A 52 kg cable reel is strapped to a van's floor by two M8 eye bolts at its lower back edge, and this crossbar takes their pull into the cabinet. It spans 320 mm between two side plates, each with one M5 screw on the bar's axis; the left plate also has a 3 mm pin 6 mm behind and 6 mm above that axis. Floor sheet and back panel lie 10 mm below and behind the axis, with M4 screws 140 and 125 mm from the middle. The eyes stand 80 mm from the middle, behind the 2 mm panel, with 13 mm of thread. In hard braking one eye may see 500 N. The bar also earths the cabinet through an M4 screw on top, 140 mm left of the middle. 120 a year.

Floor and back panel both need a flat face 10 mm from the axis, so a 20 mm square bar of aluminium 6061-T6 fits without milling. It is sawn to 320 mm, drilled and tapped, and left bare so that it conducts.

The M8 threads go right through, and the eye's 13 mm less the panel leaves 11 mm of engagement. They are also the weakest section: 500 N at an eye gives at most 500 × 0.08 = 40 Nm, and with 12 mm of width left beside the hole the stress is 50 MPa, far below the alloy's yield at about 240 MPa.

One screw at each end wouldn't stop the bar turning under a strap that pulls off its axis. The left end therefore has a 3.1 mm hole for the pin. The M4 holes at 140 mm run through from bottom to top, so the left one takes a floor screw below and the earth screw above. A further M4 hole sits in the middle.

The model, in OpenSCAD:

```openscad
// Anchor rail.

$fn = 96;
eps = 0.01;

PITCH = 0.8;  // M5, ISO 261, coarse
REEL_X = 160;
RAIL = 20;
RAIL_HOLE_X = 140;
RAIL_CROSS_X = 125;
RAIL_DOWEL = [6, 6];  // a dowel in the left plate clocks the bar
EYE_X = 80;  // two straps from the eyes to the van's floor take the drum's pull
TO_X = [0, 90, 0];
FROM_X = [0, -90, 0];
TO_Y = [-90, 0, 0];

module drilled(d, depth) {
    translate([0, 0, -depth])
        cylinder(d = d, h = depth + eps);
}

// A blind thread, with the core hole running on under it.
module tapped(size, pitch, depth) {
    drilled(size, depth);
    drilled(size - pitch, depth + 2 * pitch);
}

module rail() {
    difference() {
        cube([2 * REEL_X, RAIL, RAIL], center = true);

        for (turn = [TO_X, FROM_X])
            rotate(turn)
                translate([0, 0, REEL_X])
                    tapped(5, PITCH, 13);

        for (k = [-1, 0, 1])
            translate([k * RAIL_HOLE_X, 0, RAIL / 2])
                drilled(4, RAIL + eps);

        for (k = [-1, 1])
            translate([k * RAIL_CROSS_X, RAIL / 2, 0])
                rotate(TO_Y)
                    drilled(4, RAIL + eps);

        translate([-REEL_X, RAIL_DOWEL[0], RAIL_DOWEL[1]])
            rotate(FROM_X)
                drilled(3.1, 6);
    }
}

difference() {
    rail();

    for (k = [-1, 1])
        translate([k * EYE_X, RAIL / 2, 0])
            rotate(TO_Y)
                drilled(8, RAIL + eps);
}
```
